A crate gripper has two hinged flaps, one at each end of the crate. Each carries three claws that reach under the rim. Design the flap itself. Distances run down the flap from the hinge pin.

- Hinge: the leaf lies on the flap's outer face, 4 mm inside the pin, with three 5.5 mm holes, 40 mm apart, at 14 mm.
- End plate above: 150 mm wide, 3 mm thick, outer face 4 mm inside the pin, lower edge 4 mm below the pin. Shut, the flap must rest against it, leaning 10 degrees outward.
- Claws: 8 mm thick, 66 mm apart, on the inner face from about 108 to 134 mm. The rim's load acts up to 18 mm inside the flap's middle.
- Lever: 8 mm thick, in the middle of the inner face, from 23 to 70 mm.
- Pull bar outside: M4 threads 96 mm apart, at 64 mm.

Each flap carries 400 N. It handles crates all day and gets wiped down. 200 a year.

The load hangs 18 mm inside the flap, so it bends the plate: 400 N x 18 mm = 7.2 N m. Across 150 mm of 3 mm sheet that is 32 MPa, so a flat plate needs no folds or ribs. Stainless 304 stands up to wiping without paint, which the crates would scrape off.

The plate is 150 mm wide like the end plate and 133 mm long, ending 2 mm below the claws so that their welds have metal all the way down. Its top edge lies 3.2 mm under the pin. There it meets the end plate's lower edge just when the flap leans 10 degrees, so the plate is its own stop.

Three 5.5 mm holes take the hinge and two 4.5 mm holes the pull bar. All are laser-cut with the outline. The corners are rounded to 2 mm. The blank is tumbled first, and the piece is passivated after claws and lever are welded on.

The model, in CadQuery:

```python
"""Flap."""

import math
import cadquery as cq

CLEAR = {3: 3.4, 4: 4.5, 5: 5.5, 6: 6.6, 8: 9, 10: 11, 12: 13, 16: 18}
GRIPPER_T = 3
FLAP_W = 150
FLAP_L = 133
FLAP_LEAN = 10
FLAP_SCREWS = 40
HINGE_D = 8
HINGE_HOLE = 14
PULL_BAR, PULL_BAR_Z = (96, 8, 24), 64  # centres, bar, stand-off
FLAP_TOP = HINGE_D / 2 * (math.cos(math.radians(FLAP_LEAN)) - math.sin(math.radians(FLAP_LEAN)))  # it butts on the end plate when shut

result = (
    cq.Workplane("XY")
    .center(0, -FLAP_TOP - FLAP_L / 2)
    .rect(FLAP_W, FLAP_L)
    .extrude(GRIPPER_T)
    .edges("|Z")
    .fillet(2)
    .cut(
        cq.Workplane("XY")
        .pushPoints([(x, -HINGE_HOLE) for x in (-FLAP_SCREWS, 0, FLAP_SCREWS)])
        .circle(CLEAR[5] / 2)
        .extrude(GRIPPER_T)
    )
    .cut(
        cq.Workplane("XY")
        .pushPoints([(x, -PULL_BAR_Z) for x in (-PULL_BAR[0] / 2, PULL_BAR[0] / 2)])
        .circle(CLEAR[4] / 2)
        .extrude(GRIPPER_T)
    )
)
```
